Each corner of a trolley chassis needs a seat for a swivel castor, and I want one part that fits all four corners. That makes 8,000 a year.

The datum is the swivel axis at the castor's mounting face; x points to the trolley's near end, z up. The castor plate is 114 x 102 with slots for M8 bolts on 92 (along x) by 67. The end rail's outer face is at x = 72.5, lower edge at z = 35; a leg socket joins your part in that plane. The side rail's outer face is 55 mm to one side, with its lower edge also at z = 35. It is a 3 mm L-section whose top flange starts at z = 72, with a rounded inside corner.

The castor is rated at 100 kg and its wheel trails by 35 mm, in any direction. The bolt heads must be reachable from above the seat.

The castor's trail twists its seat, at worst by 981 N x 35 mm = 34 N m, so the seat should be tied to both rails. I fold it from 3 mm S355 sheet: a base 145 x 110 with a flange up at each end.

The outer flange is 35 mm high and meets the end rail from below. The inner one rises another 36.5 mm inside the side rail as a gusset. There it narrows to 104 mm to pass the 3 mm wall, and stops 0.5 mm under the top flange. Its top corners are cut back 5 mm to clear the rail's rounded corner. Both sides are alike, so the part fits left and right.

The channel's open sides let a welding torch reach the bolt heads. The 9 mm holes keep 14.5 mm from the bends.

The part in OpenSCAD (millimetres):

```openscad
// Castor carrier. The outer flange (+x) meets the end rail from below.

$fn = 96;

M8_HOLE = 9;
RAIL_H = 40;
RAIL_T = 3;
// what rises into a rail clears its flange and its rolled root
WELD_GAP = 0.5;
ROOT_SNIPE = 5;
RAIL_INSIDE = RAIL_H - RAIL_T - WELD_GAP;
SHEET_T = 3;
SHEET_R = 4.5;
CARRIER_L = 145;
CARRIER_DROP = 35;
CARRIER_W = 110;
PLATE_HOLES = [92, 67];

eps = 0.01;

// Rectangle that stands on y = 0, with its two lower corners rounded.
module round_bottomed(width, height, r) {
    hull() {
        for (side = [-1, 1])
            translate([side * (width / 2 - r), r])
                circle(r = r);
        translate([-width / 2, r])
            square([width, height - r]);
    }
}

// Sheet folded to a U that runs along y and stands on z = 0.
module folded_channel(width, height, length) {
    rotate([90, 0, 0])
        linear_extrude(height = length, center = true)
            difference() {
                round_bottomed(width, height, SHEET_R + SHEET_T);
                translate([0, SHEET_T])
                    round_bottomed(width - 2 * SHEET_T, height, SHEET_R);
            }
}

// The inner flange rises into the side rail as a gusset
module gusset() {
    half_w = CARRIER_W / 2 - RAIL_T;

    translate([(SHEET_T - CARRIER_L) / 2, 0, CARRIER_DROP])
        rotate([90, 0, 90])
            linear_extrude(height = SHEET_T, center = true)
                polygon([
                    [-half_w, -eps],
                    [half_w, -eps],
                    [half_w, RAIL_INSIDE - ROOT_SNIPE],
                    [half_w - ROOT_SNIPE, RAIL_INSIDE],
                    [-half_w + ROOT_SNIPE, RAIL_INSIDE],
                    [-half_w, RAIL_INSIDE - ROOT_SNIPE]
                ]);
}

module carrier() {
    difference() {
        union() {
            folded_channel(CARRIER_L, CARRIER_DROP, CARRIER_W);
            gusset();
        }
        for (x = [-1, 1], y = [-1, 1])
            translate([x * PLATE_HOLES[0] / 2, y * PLATE_HOLES[1] / 2, -eps])
                cylinder(d = M8_HOLE, h = SHEET_T + 2 * eps);
    }
}

carrier();
```
